This is the front and sides of a 1U patch panel. Datum: x from the middle, y back from the front surface, z up from the underside.

- It fits a 44.45 mm rack unit. Rack ears lie on its sides at x = ±221.2, screwed into M4 clinch bushes (5.4 mm holes) at y = 42.5, z = 9.35 and 34.35. A mark outside shows that depth.
- Jack noses, 14.5 x 16 mm: two groups of twelve at 18 mm pitch, centred on x = ±109, z = 21.85.
- Behind each group snaps a carrier 41.2 mm high. Its barbs stand 1 mm higher, with a 25° ramp in front of a 0.2 mm land, up to 4.8 mm long, their backs 5.3 mm behind the face's rear surface, at 0 and ±81 mm from the group's centre above, 0 and ±89 below.
- A cable tray's tongues, 40 mm wide, are clamped at z = 1.0 by nuts on M4 studs at x = ±55 and ±163, y = 16. Through them the housing is earthed to the tray, which takes the bonding lead. Pins inside the sides at y = 54 carry 25 N each.
- A plug pushes with 50 N.
- 50,000 a year, indoors.

One folded blank can give the face, the flanges for the barbs and the sides for the bushes. I use 1 mm DC01, painted but for the tongues and the holes of studs and bushes, which stay bare for the earth bond. The sheet sets the tray's tongues at z = 1.0 and leaves the carrier's rails 0.25 mm clear above and below. At 50,000 a year a progressive die pays; the long flanges follow on a brake.

Windows are 14.8 x 16.5 mm, which leaves room for paint and 3.2 mm webs. The top and bottom flanges are 9 mm deep, with slots 5 mm long, so the 4.8 mm barbs have 0.1 mm at each end. The slots' rear edges stand where the barbs' backs bear and take the plug's push. At the flange's inner surface a barb measures 0.2 + 0.75 / tan 25° = 1.8 mm from front to back. A slot 1.6 mm wide catches the ramp with its front edge and keeps the barb 0.1 mm short of its full height, so the slots are 2.0 mm wide, from y = 4.3 to 6.3, which leaves 0.2 mm in front of the ramp.

Four tongues, 40 mm wide, extend the bottom flange to y = 23, 7 mm past the stud centres. The sides run to y = 63.5, beyond the pins. Their front 12 mm is stepped down, so the long flanges lap over them and the corners need no weld. A fine coined line through the bush holes marks the depth.

CAD program (CadQuery, mm):

```python
"""Housing."""

import math

import cadquery as cq

WIDTH, DEPTH, HEIGHT = 442.4, 63.5, 43.7
SHEET, BEND = 1.0, 0.8
LIP = 9.0                                   # depth of the top and bottom flanges
STEP, SEAM = 12.0, 0.2                      # the side flanges step back where the long flanges lap them
SIDE_CORNER, CORNER = 5.0, 0.5
PORTS, PITCH, BANK_X = 12, 18.0, 109.0      # ports in a bank, their pitch, the middle of each bank
WINDOW_W, WINDOW_H = 14.8, 16.5             # keystone: takes a nose of 14.5 x 16
SNAP_PITCH, SLOT_Y = 81.0, 5.3
SLOT_L, SLOT_W = 5.0, 2.0                   # rear edges at y = 6.3 hold the barbs, which are 1.8 from front to back
LOWER_PITCH = 89.0                          # six more slots in the bottom flange, nearer the end ports
BUSH_Y, BUSH_PITCH, BUSH_HOLE = 42.5, 25.0, 5.4
MARK_W, MARK_DEPTH = 0.4, 0.2               # depth line, by which the panel is set in its rack
MARK_CLEAR = 0.8                            # the coined line stops short of holes and edges
STUD_D = 4.0
STUD_Y, STUD_SPAN, STUD_EDGE = 16.0, 108.0, 7.0           # two studs a bank, each between two ports
TONGUE_W, TONGUE_CORNER = 40.0, 2.0
MID = HEIGHT / 2
FOLD = BEND + SHEET
INSIDE = WIDTH / 2 - SHEET
STEP_H = HEIGHT - 2 * (SHEET + SEAM)
BANKS = (-BANK_X, BANK_X)
BUSH_Z = (MID - BUSH_PITCH / 2, MID + BUSH_PITCH / 2)
MARKS = list(zip([0] + [z + BUSH_HOLE / 2 for z in BUSH_Z], [z - BUSH_HOLE / 2 for z in BUSH_Z] + [HEIGHT]))
STUDS = [bank + side * STUD_SPAN / 2 for bank in BANKS for side in (-1, 1)]


def channel(plane, width, sheet, bend):
    """Section of a folded channel, its back on the x axis."""
    outer = bend + sheet
    x = width / 2 - outer                   # where the bends begin
    d = math.sqrt(0.5)
    return (
        cq.Workplane(plane)
        .moveTo(x, 0)
        .threePointArc((x + outer * d, outer - outer * d), (x + outer, outer))
        .lineTo(x + bend, outer)
        .threePointArc((x + bend * d, outer - bend * d), (x, sheet))
        .lineTo(-x, sheet)
        .threePointArc((-x - bend * d, outer - bend * d), (-x - bend, outer))
        .lineTo(-x - outer, outer)
        .threePointArc((-x - outer * d, outer - outer * d), (-x, 0))
        .close()
    )


def flange(z, pitch):
    """A long flange, slotted for the carriers' snaps."""
    slots = [(bank + i * pitch, SLOT_Y) for bank in BANKS for i in (-1, 0, 1)]
    return (
        cq.Workplane("XY", origin=(0, 0, z))
        .moveTo(0, (FOLD + LIP) / 2)
        .rect(WIDTH, LIP - FOLD)
        .extrude(SHEET)
        .edges("|Z and >Y")
        .fillet(CORNER)
        .pushPoints(slots)
        .rect(SLOT_L, SLOT_W)
        .cutThruAll()
    )


# Face, with its four bends
upright = cq.Plane(origin=(0, 0, MID), xDir=(1, 0, 0), normal=(0, 0, 1))
lengthwise = cq.Plane(origin=(0, 0, MID), xDir=(0, 0, -1), normal=(1, 0, 0))
face = channel(upright, WIDTH, SHEET, BEND).extrude(MID - FOLD, both=True)
face = face.union(channel(lengthwise, HEIGHT, SHEET, BEND).extrude(WIDTH / 2 - FOLD, both=True))

# Top and bottom flanges, slotted for the carriers' snaps
top = flange(HEIGHT - SHEET, SNAP_PITCH)
bottom = flange(0, LOWER_PITCH)

# Tongues of the bottom flange, each with a hole for its stud
tip = STUD_Y + STUD_EDGE
bottom = (
    bottom.pushPoints([(x, (LIP + tip) / 2) for x in STUDS])
    .rect(TONGUE_W, tip - LIP)
    .extrude(SHEET)
    .edges("|Z")
    .filter(lambda e: e.Center().y > LIP - 0.01 and abs(e.Center().x) < INSIDE)
    .fillet(TONGUE_CORNER)
    .pushPoints([(x, STUD_Y) for x in STUDS])
    .circle(STUD_D / 2)
    .cutThruAll()
)

# Side flanges
side = (
    cq.Workplane("YZ", origin=(INSIDE, 0, 0))
    .moveTo((FOLD + STEP) / 2, MID)
    .rect(STEP - FOLD, STEP_H)
    .extrude(SHEET)
    .moveTo((STEP + DEPTH) / 2, MID)
    .rect(DEPTH - STEP, HEIGHT)
    .extrude(SHEET)
    .edges("|X")
    .filter(lambda e: abs(e.Center().y - STEP) < 0.01)
    .fillet(CORNER)
    .edges("|X and >Y")
    .fillet(SIDE_CORNER)
    .pushPoints([(BUSH_Y, z) for z in BUSH_Z])
    .circle(BUSH_HOLE / 2)
    .cutThruAll()
)

# Depth lines
for low, high in MARKS:
    side = side.cut(
        cq.Workplane("XY", origin=(WIDTH / 2, BUSH_Y, (low + high) / 2))
        .box(2 * MARK_DEPTH, MARK_W, high - low - 2 * MARK_CLEAR)
    )

housing = face.union(top).union(bottom).union(side).union(side.mirror("YZ"))

# Keystone windows
for bank in BANKS:
    housing = housing.cut(
        cq.Workplane("XZ", origin=(bank, 0, MID))
        .rarray(PITCH, 1, PORTS, 1)
        .rect(WINDOW_W, WINDOW_H)
        .extrude(-SHEET)
        .edges("|Y")
        .fillet(CORNER)
    )

result = housing
```
